Three decks of a robot's base, each 5 mm thick, lie one above another with 110 mm between their faces. They need spacers at four points, 250 x 220 mm apart, in both storeys: 2,400 a year, and I want one part for all places.

Every deck has a 9 mm hole at each point, and the upper storey stands straight over the lower. Below the bottom deck there is room for an M8 locking nut, 9.2 mm high; on the top deck an M8 x 16 screw comes down from above. The middle deck goes on after the lower spacers are tight, and the top deck comes off for service.

With full trays and a pull at them, a spacer bears about 350 N of thrust or 200 N of tension. Indoors, with some damp from mopping.

One part can serve both storeys if its foot screws into another's head, so each end gets one half of an M8 joint.

- **Stud:** 16 mm long. Through the bottom deck it leaves 11 mm for the 9.2 mm nut. Through the middle deck it goes 11 mm into the spacer below and clamps the deck on the way. A 2.5 mm relief, 6.2 mm in diameter, lets the shoulder seat flat. The 200 N of tension give 200 / 30 = 7 MPa there.
- **Head:** tapped M8, 16 mm deep, so neither the stud nor the top screw reaches the end of the thread.
- **Body:** 17 mm hexagon bar, 110 mm long. A spanner holds it anywhere, and its faces overlap the 9 mm holes by 4 mm all round.

With 2,400 a year, all sawn, turned and tapped, free-cutting steel pays. Zinc plating is enough indoors.

CAD program (FreeCAD, mm):

```python
"""Pillar."""

import math

import FreeCAD as App
import Part
from FreeCAD import Vector

PILLAR_AF, PILLAR_H, PILLAR_STUD, PILLAR_TAP, PILLAR_NECK, PILLAR_RELIEF = 17, 110, 16, 16, 6.2, 2.5


def hexagon_bar(low, high):
    radius = PILLAR_AF / 2 / math.cos(math.pi / 6)
    corners = [Vector(radius * math.cos(i * math.pi / 3), radius * math.sin(i * math.pi / 3), low) for i in range(6)]
    face = Part.Face(Part.makePolygon(corners + corners[:1]))
    return face.extrude(Vector(0, 0, high - low))


# M8 stud with its relief
neck = Part.makeCylinder(PILLAR_NECK / 2, PILLAR_RELIEF, Vector(0, 0, -PILLAR_RELIEF))
stud = Part.makeCylinder(4, PILLAR_STUD - 1 - PILLAR_RELIEF, Vector(0, 0, 1 - PILLAR_STUD))
tip = Part.makeCone(3, 4, 1, Vector(0, 0, -PILLAR_STUD))
pillar = hexagon_bar(0, PILLAR_H).multiFuse([neck, stud, tip]).removeSplitter()

pillar = pillar.cut(Part.makeCylinder(4, PILLAR_TAP, Vector(0, 0, PILLAR_H - PILLAR_TAP)))
pillar = pillar.cut(Part.makeCylinder(3.4, PILLAR_TAP + 4, Vector(0, 0, PILLAR_H - PILLAR_TAP - 4)))

result = pillar
Part.show(result)
```
